The left wall of a robot's chest carries its only arm. Positions are x from the centre plane, y backward from the neck axis, and z from the floor.

At the waist (z 988) the wall meets a floor at x 101, from y -137 to 137. At the top (z 1309) it meets the roof at x 94, from y -82 to 82. Its front edge follows the front panel through y -202 at z 1070, y -130 at z 1208 and y -125 at z 1273. The back panel is upright at y 137 up to z 1273.

The shoulder turns about y 34, z 1145. Its reinforcing plate, 3 mm thick, lies flat inside the wall at x 182 to 185, from y -66 to 134 and z 1083.5 to 1271.5. A 73.6 mm spigot comes through, with four M5 screws round it on an 88 mm circle, at 45 degrees to the vertical. A visitor's pull puts 35 Nm on the joint. One a year.

The reinforcing plate needs a flat, upright wall at x 185 over 188 mm of height. The folds go just outside it, at z 1082 and 1273. Below, the wall runs in to the waist at 42 degrees from the vertical; above, it folds over toward the roof. One blank with two bends does all this, so no seam crosses the shoulder.

It is 1.2 mm DC01, laser-cut, folded and welded to its neighbours. The screws clamp the sheet together with the 3 mm plate, which spreads the 35 Nm almost from fold to fold. Just beyond the plate's edges the thin sheet is on its own, and that is the place to test under the full pull.

The opening is 76 mm, so the spigot is centred by the plate and not by the skin. Four 5.5 mm holes pass the screws. Outer edges are broken 0.3 mm.

CAD program (CadQuery, mm):

```python
"""Left chest side."""

import math
import cadquery as cq

SKIN, SKIN_BEND = 1.2, 1.5  # body sheet and its inner radius
SEAM = 0.07  # how far an edge stands back from a weld seam
PLATE = 3
EDGE_BREAK = 0.3
CLEAR = {3: 3.4, 4: 4.5, 5: 5.5, 6: 6.6}  # ISO 273 medium
BODY_RINGS = [(177, 269, 53, 434), (101, 139, 14, 983)]
WAIST_Z, WAIST_GAP = BODY_RINGS[1][3], 5
CHEST_Z = WAIST_Z + WAIST_GAP
CHEST_X, CHEST_WAIST_X, ROOF_X = 185, 101, 94  # half widths
CHEST_CREASE = 1082
CHEST_LINE = [(-137, CHEST_Z), (-202, 1070), (-130, 1208), (-125, 1273), (-82, 1309)]  # y, z from the waist up the front
EAVES_Z, ROOF_Z = CHEST_LINE[3][1], CHEST_LINE[4][1]
CHEST_BACK = 137
JOINT_WAY = 76
JOINT_PCD = 88
SHOULDER_Y, SHOULDER_Z = 34, 1145


def between(a, b, z):
    """The point at height z on the line from a to b; the height is the last coordinate."""
    return tuple(p + (q - p) * (z - a[-1]) / (b[-1] - a[-1]) for p, q in zip(a, b))


def chest_edge():
    """The left edge of the chest, from the waist up the front, over the roof and down the back."""
    waist, chin, desk, eaves, roof = CHEST_LINE
    chin_x = between((CHEST_WAIST_X, CHEST_Z), (CHEST_X, CHEST_CREASE), chin[1])[0]
    return [
        (CHEST_WAIST_X, *waist),
        (chin_x, *chin),
        (CHEST_X, *between(chin, desk, CHEST_CREASE)),
        (CHEST_X, *desk),
        (CHEST_X, *eaves),
        (ROOF_X, *roof),
        (ROOF_X, -roof[0], ROOF_Z),
        (CHEST_X, CHEST_BACK, EAVES_Z),
        (CHEST_X, CHEST_BACK, CHEST_CREASE),
        (CHEST_WAIST_X, CHEST_BACK, CHEST_Z),
    ]


def flat(plane, corners, low=0, high=0):
    """One flat of the sheet in the coordinates of its plane, with its outer edges broken.
    low, high: how far it stands back from the bends at its lower and upper end."""
    points = [plane.toLocalCoords(cq.Vector(*p)).toTuple()[:2] for p in corners]
    bottom = min(y for _, y in points) + low
    top = max(y for _, y in points) - high
    span = cq.Workplane("XY").center(0, (bottom + top) / 2).rect(1000, top - bottom).extrude(2 * SKIN, both=True)
    return (
        cq.Workplane("XY")
        .polyline(points)
        .close()
        .offset2D(-SEAM, "intersection")
        .extrude(SKIN)
        .faces(">Z")
        .edges()
        .chamfer(EDGE_BREAK)
        .intersect(span)
    )


def bend(ends, z, angle, way):
    """The bend that starts at height z on the side and joins these two end faces; way: 1 turns down, -1 turns up."""
    start = max(end.vertices("<X").val().X for end in ends)
    stop = min(end.vertices(">X").val().X for end in ends)
    axis_x = CHEST_X - SKIN_BEND
    return (
        cq.Workplane("XY", origin=(0, 0, z))
        .moveTo(CHEST_X, start)
        .lineTo(CHEST_X + SKIN, start)
        .lineTo(CHEST_X + SKIN, stop)
        .lineTo(CHEST_X, stop)
        .close()
        .revolve(math.degrees(angle), (axis_x, 0), (axis_x, way))
    )


def placed(body, plane):
    return cq.Workplane(obj=body.val().moved(cq.Location(plane)))


def chest_side():
    corners = chest_edge()
    chin_angle = math.atan2(CHEST_X - CHEST_WAIST_X, CHEST_CREASE - CHEST_Z)
    roof_angle = math.atan2(CHEST_X - ROOF_X, ROOF_Z - EAVES_Z)
    chin_back = SKIN_BEND * math.tan(chin_angle / 2)
    roof_back = SKIN_BEND * math.tan(roof_angle / 2)

    # x runs along the creases, y up the sheet, z out of the chest
    side_plane = cq.Plane((CHEST_X, 0, 0), (0, 1, 0), (1, 0, 0))
    chin_plane = cq.Plane((CHEST_X, 0, CHEST_CREASE), (0, 1, 0), (math.cos(chin_angle), 0, -math.sin(chin_angle)))
    roof_plane = cq.Plane((CHEST_X, 0, EAVES_Z), (0, 1, 0), (math.cos(roof_angle), 0, math.sin(roof_angle)))

    side = flat(side_plane, [corners[k] for k in (2, 3, 4, 7, 8)], low=chin_back, high=roof_back)
    chin = flat(chin_plane, [corners[k] for k in (0, 1, 2, 8, 9)], high=chin_back)
    roof = flat(roof_plane, [corners[k] for k in (4, 5, 6, 7)], low=roof_back)

    chin_bend = bend([side.faces("<Y"), chin.faces(">Y")], CHEST_CREASE + chin_back, chin_angle, 1)
    roof_bend = bend([side.faces(">Y"), roof.faces("<Y")], EAVES_Z - roof_back, roof_angle, -1)

    return (
        placed(side, side_plane)
        .union(chin_bend)
        .union(placed(chin, chin_plane))
        .union(roof_bend)
        .union(placed(roof, roof_plane))
    )


joint_opening = (
    cq.Workplane("YZ", origin=(CHEST_X - PLATE, SHOULDER_Y, SHOULDER_Z))
    .circle(JOINT_WAY / 2)
    .polarArray(JOINT_PCD / 2, 45, 360, 4)
    .circle(CLEAR[5] / 2)
    .extrude(2 * PLATE)
)

result = chest_side().cut(joint_opening)
```
